- Carries the plunger switch that senses a shut door.
- Datum: plunger axis x 0, door's inner face y 0, floor z 0; mm.
- Switch: axis at z 68, pointing at the door. Its threaded bushing is M10 x 0.75, 9 long, with a 16 mm nut. Its shoulder must sit at y 14. The body behind is 16 square and 20 long, with terminals 7 longer.
- The door presses it 1 mm past its trip. Allow 10 N on the plunger; the seat must not give by more than a small part of that 1 mm.
- Floor: two M3 screws from below at x 5, y 24 and 40.
- Room: box wall at x 28; a live coil begins at x -29 and needs 5 mm of air.
- 200 a year, with the door opened at each service.

Stiffness along the door's push settles the shape. A 2 mm strip 30.5 mm wide, standing across the push, would bend 10 x 66³ / (3 x 70,000 x 20.3) = 0.67 mm, most of the 1 mm margin. So the web stands edgewise, with its 30.5 mm along the push, and that bending becomes negligible.

The part is 2 mm 5052, laser cut with two bends. One turns the foot, 18 mm wide, with two M3 clinch nuts. The other turns a front plate 24 mm high, with a 10.2 mm hole for the switch's bushing. The front plate's rear face is at y 14, where the shoulder must sit. The web stands on the wall side of the switch, away from the coil. Below the front plate the web's edge is set back 4.5 mm, past the end of that bend, so the sheet does not tear there. The free corners of the front plate are rounded to 4 mm.

CAD program (build123d, mm):

```python
"""Switch bracket. The brief's datum lies at x 80, y 0, z 2 here."""

from build123d import *

HEIGHT = 140
SHEET = 2
GAP = 0.5  # from the end of the front plate's bend to the web's edge below it
FLANGE, FLANGE_HOLE = 18, 11
CLINCH = {3: (4.2, 6.3, 1.5), 4: (5.4, 7.9, 2), 5: (6.4, 8.7, 2)}  # thread: shank, body, height
SWITCH_X = 80
SWITCH_Y = 12
SWITCH_Z = HEIGHT / 2
BUSHING_HOLE = 10.2
SWITCH_FEET = [(SWITCH_X + 5, SWITCH_Y + y) for y in (12, 28)]


def at_y(y):
    """A plane across y that faces the front; its coordinates are (x, z)."""
    return Plane.XZ.offset(-y)


def at_z(z):
    return Plane.XY.offset(z)


def folded(across, span, corners, thick=SHEET):
    """Sheet folded round the given outside corners, anticlockwise, over a span along the bends."""
    start, end = across(span[0]), across(span[1])
    points, here = [Vector(corner) for corner in corners], corners[0]
    with BuildPart() as sheet:
        with BuildSketch(start):
            with BuildLine():
                for before, corner, after in zip(points, points[1:], points[2:]):
                    leg = Line(here, corner + (before - corner).normalized() * 2 * thick)
                    here = corner + (after - corner).normalized() * 2 * thick
                    TangentArc(leg @ 1, here, tangent=leg % 1)
                Line(here, points[-1])
                offset(amount=thick, side=Side.LEFT)
            make_face()
        extrude(amount=span[1] - span[0], dir=end.origin - start.origin)
    return sheet.part


def punches(plane, centres, diameter, reach=SHEET):
    """Round holes through a sheet that has one face on the plane."""
    with BuildPart() as tools:
        with BuildSketch(plane), Locations(*centres):
            Circle(diameter / 2)
        extrude(amount=reach, both=True)
    return tools.part


web, back = SWITCH_FEET[0][0] + FLANGE_HOLE, SWITCH_FEET[1][1] + 7
with BuildPart() as bracket:
    add(folded(at_z, (SWITCH_Z - 12, SWITCH_Z + 12), [(SWITCH_X - 12, SWITCH_Y), (web, SWITCH_Y), (web, back)]))
    fillet(bracket.edges().filter_by(Axis.Y).group_by(Axis.X)[0], 4)
    add(folded(at_y, (SWITCH_Y + 2 * SHEET + GAP, back), [(web - FLANGE, SHEET), (web, SHEET), (web, SWITCH_Z)]))
    add(punches(at_y(SWITCH_Y), [(SWITCH_X, SWITCH_Z)], BUSHING_HOLE), mode=Mode.SUBTRACT)
    add(punches(at_z(SHEET), SWITCH_FEET, CLINCH[3][0]), mode=Mode.SUBTRACT)

result = bracket.part
```
